- The fixed core of a drone's rotor motor: it carries the stator outside and the shaft's bearings inside.
- Datum: the deck it stands on, z up the shaft.
- Deck: four M6 screws from below on a 60 mm circle. A 32.4 mm recess in it, 3 mm deep, takes the spring and the lower bearing's foot. The phase leads come up through a bush of 15.5 mm bore, 36.5 mm from the axis toward the middle of one side; the part must leave it open.
- Bearings: two 6002, sealed on both sides (15 x 32 x 9), undersides at z = -1 and 39. A 90 N spring pushes the lower outer ring up, and that ring must slide.
- Stator: bore 40 mm with a 1.3 mm chamfer at its foot, 33 mm high, foot at z = 14; its windings hang down to z = 10 outside a radius of 37 mm.
- Rotor: 269 N of upward thrust and 15 N m at most, 1,370 rpm in hover.
- Rain gets in from above.
- 80,000 a year.

Both bearings must share one axis, so I bore their seats in one cut from below: 32.01 mm where the lower ring slides, 31.98 mm where the upper one is pressed. Thrust lifts the shaft, and the upper ring passes it to a 2 mm lip above the seat, so no circlip is needed.

The part is die-cast in A380. A 57 mm square flange, 5 mm thick, clears the windings by 5 mm. Four bosses rise from it to z = 14; they carry the M6 threads and form the stator's foot, so one feature does both jobs.

The hub is turned to 39.94 mm, which leaves 0.06 mm on the diameter for the stator's adhesive. At 15 N m the bond, 31.7 mm long above the stator's chamfer, sees about 15,000 / (20 x 3,980) = 0.19 MPa. Between hub and bore 4 mm of wall remains.

The model, in OpenSCAD:

```openscad
// Motor base. Both bearings go into one bore from below, the upper one pressed; the stator is bonded on the hub and stands on the four bosses.

$fn = 96;
eps = 0.01;

MOUNT_TOP = 31;
MOTOR_PCD = 60;
BASE_SQUARE = 57;
BASE_FLANGE = 5;
BASE_BOSS = 14;
BASE_H = 50;
BASE_HUB = 39.94;
BASE_LIP = 29;
BEARING = [15, 32, 9];  // 6002
BEARING_Z = [30, 70];  // undersides; like MOUNT_TOP, from the axis of the drone's arm, 31 mm below the deck

module ring_of(pcd, count = 4, start = 45) {
    for (k = [0 : count - 1])
        rotate(start + k * 360 / count) translate([pcd / 2, 0, 0]) children();
}

// A body of revolution about z from [radius, z] points.
module turned(profile) {
    rotate_extrude() polygon(profile);
}

// A square block with round corners, of that size at z0, that narrows toward z1 by the draft.
module slab(size, r, z0, z1, draft) {
    c = size / 2 - r;
    hull()
        for (x = [-c, c], y = [-c, c])
            translate([x, y, z0])
                cylinder(h = z1 - z0, r1 = r, r2 = r - (z1 - z0) * tan(draft));
}

// A round boss, d across at z0, that narrows toward z1 by the draft and is rooted 1 mm below z0.
module boss(d, z0, z1, draft) {
    translate([0, 0, z0 - 1])
        cylinder(h = z1 - z0 + 1, r1 = d / 2 + tan(draft), r2 = d / 2 - (z1 - z0) * tan(draft));
}

BASE_SEAT = BEARING_Z[1] + BEARING[2] - MOUNT_TOP;
SLIDING_SEAT = 32.01;  // H7
PRESS_SEAT = 31.98;  // N7
SEAT_STEP = BASE_SEAT - BEARING[2] - 1;
STOCK = 0.4;

seat = BEARING[1] / 2;
hub = BASE_HUB / 2;
hub_root = hub + 0.75;
hub_ledge = BASE_BOSS + 0.2;

difference() {
    union() {
        slab(BASE_SQUARE, 7, -STOCK, BASE_FLANGE, 2);
        ring_of(MOTOR_PCD) boss(12.4, BASE_FLANGE, BASE_BOSS, 2);

        // The hub, drafted up to the ledge and turned above it.
        turned([
            [0, BASE_FLANGE - 1],
            [hub_root, BASE_FLANGE - 1],
            [hub_root, BASE_FLANGE],
            [hub_root - (hub_ledge - BASE_FLANGE) * tan(0.6), hub_ledge],
            [hub, hub_ledge],
            [hub, BASE_H - 1],
            [hub - 0.6, BASE_H],
            [0, BASE_H]
        ]);
    }

    // The underside and the bearing seats.
    turned([
        [0, -1], [50, -1], [50, 0],
        [seat + 0.5, 0],
        [SLIDING_SEAT / 2, 0.5],
        [SLIDING_SEAT / 2, SEAT_STEP - 1],
        [PRESS_SEAT / 2, SEAT_STEP],
        [PRESS_SEAT / 2, BASE_SEAT],
        [0, BASE_SEAT]
    ]);

    // The opening in the lip above the upper bearing.
    translate([0, 0, BASE_SEAT - 1])
        cylinder(h = BASE_H - BASE_SEAT + 1 + eps, d = BASE_LIP);

    // M6 threads through the bosses.
    ring_of(MOTOR_PCD)
        translate([0, 0, -1]) cylinder(h = BASE_BOSS + 3, d = 6);
}
```
